First gear of a rover's drive, on the motor's shaft. Distances run from the motor's mounting face.

The shaft is 3.175 mm in diameter, ends at 13 mm with a 0.3 mm chamfer, and has a flat from 5 mm on. The motor's boss ends at 4.5. The mating gear is acetal: 87 teeth, module 0.5, with a profile shift of −0.3, its teeth from 11.5 to 16.5 mm and its axis 25.25 mm away. We want 14 teeth here. A wall stands at 19.5.

A steel collar holds the gear to the shaft. It is 11 mm outside, 6 inside and 5 long, with an M2.5 set screw at its middle that must reach the flat. The collar has to stay clear of the big gear.

It turns at up to 8,000 rpm and carries 0.056 N m when the clutch slips. The position should set itself, without a gauge. Two a year.

The teeth are loaded with only 0.056/0.0035 = 16 N, so brass is strong enough; it cuts easily and runs well against acetal.

With 14 teeth a standard profile would be undercut. A shift of +0.3 avoids that, and matches the −0.3 of the big gear, so the centre distance stays 25.25 mm.

The blank is turned with a sleeve of 5.97 mm for the collar. The tooth roots lie at 6.05 mm, so the hob runs out over the sleeve without touching it. The teeth run from 10.3 to 17.5 mm and overlap the big gear by at least 1 mm at each end. The collar ends 1.2 mm before it.

A step in the bore meets the end of the shaft and fixes the position when the gear is pushed home. Beyond it a 2 mm hole lets the air out. A 2.6 mm hole in the sleeve lets the set screw through to the flat.

The part in CadQuery (millimetres):

```python
"""Motor pinion. It is pushed on until the step in its bore meets the end of the motor's shaft. The axis is z, and the motor's mounting face lies at z = -10."""

from math import acos, cos, degrees, pi, radians, sin, tan
import cadquery as cq

LEAD = 0.3  # chamfer of shaft ends, bores and seats
MODULE = 0.5
BACKLASH = 0.05
GEAR_SHIFT = 0.3
PINION_TEETH = 14
MOTOR_SHAFT_L = 13
PLATE_Y = (-10, -5)
PINION_Y = (0.3, 7.5)
PINION_HUB_BORE = 6
PINION_HUB_L = 5
PINION_BORE, PINION_DRILL, PINION_VENT = 3.2, 3, 2


def polar(length, angle):
    return length * cos(radians(angle)), length * sin(radians(angle))


MOTOR_SHAFT_END, PINION_HUB_Y = PLATE_Y[0] + MOTOR_SHAFT_L, PINION_Y[0] - PINION_HUB_L


def half_tooth(r, pitch_r, module, shift, backlash):
    """Half the angle that an involute tooth of 20 degrees takes at radius r."""
    base = pitch_r * cos(radians(20))

    def involute(radius):
        a = acos(min(base / radius, 1))
        return tan(a) - a

    return degrees((module * (pi / 2 + 2 * shift * tan(radians(20))) - backlash) / (2 * pitch_r) + involute(pitch_r) - involute(r))


def tip_d(teeth, shift=0):
    return MODULE * (teeth + 2 + 2 * shift)


def tooth_gaps(teeth, span, shift=0):
    """The gaps of a spur gear, with a tooth on +x."""
    pitch_r = MODULE * teeth / 2
    root, tip = pitch_r + MODULE * (shift - 1.25), tip_d(teeth, shift) / 2 + 0.05
    foot = max(root + 0.25 * MODULE, pitch_r * cos(radians(20)))
    flank = [(r, 180 / teeth - half_tooth(r, pitch_r, MODULE, shift, BACKLASH)) for r in (foot, (foot + tip) / 2, tip)]
    left, right = ([polar(r, side * angle) for r, angle in flank] for side in (1, -1))
    gap = (
        cq.Workplane("XY", origin=(0, 0, span[0]))
        .moveTo(*right[0])
        .threePointArc(right[1], right[2])
        .threePointArc((tip, 0), left[2])
        .threePointArc(left[1], left[0])
        .lineTo(*polar(root, 0.7 * flank[0][1]))
        .lineTo(*polar(root, -0.7 * flank[0][1]))
        .close()
        .extrude(span[1] - span[0])
    )
    return cq.Workplane("XY").polarArray(0, 180 / teeth, 360, teeth).eachpoint(lambda loc: gap.val().moved(loc))


hub_r = (PINION_HUB_BORE - 0.03) / 2
tip_r = tip_d(PINION_TEETH, GEAR_SHIFT) / 2
bore_r, drill_r, vent_r = PINION_BORE / 2, PINION_DRILL / 2, PINION_VENT / 2
low, high = PINION_Y

blank = (
    cq.Workplane("XZ")
    .polyline(
        [
            (bore_r + LEAD, PINION_HUB_Y),
            (hub_r - LEAD, PINION_HUB_Y),
            (hub_r, PINION_HUB_Y + LEAD),
            (hub_r, low),
            (tip_r - LEAD, low),
            (tip_r, low + LEAD),
            (tip_r, high - LEAD),
            (tip_r - LEAD, high),
            (vent_r + LEAD, high),
            (vent_r, high - LEAD),
            (vent_r, MOTOR_SHAFT_END),
            (drill_r, MOTOR_SHAFT_END),
            (drill_r, MOTOR_SHAFT_END - 0.2),
            (bore_r, MOTOR_SHAFT_END - 0.2),
            (bore_r, PINION_HUB_Y + LEAD),
        ]
    )
    .close()
    .revolve(360, (0, 0), (0, 1))
)

hub_hole = (
    cq.Workplane("XZ", origin=(0, PINION_HUB_BORE / 2, PINION_HUB_Y + PINION_HUB_L / 2))
    .circle(2.6 / 2)
    .extrude(PINION_HUB_BORE / 2)
)

result = blank.cut(tooth_gaps(PINION_TEETH, PINION_Y, GEAR_SHIFT)).cut(hub_hole)
```
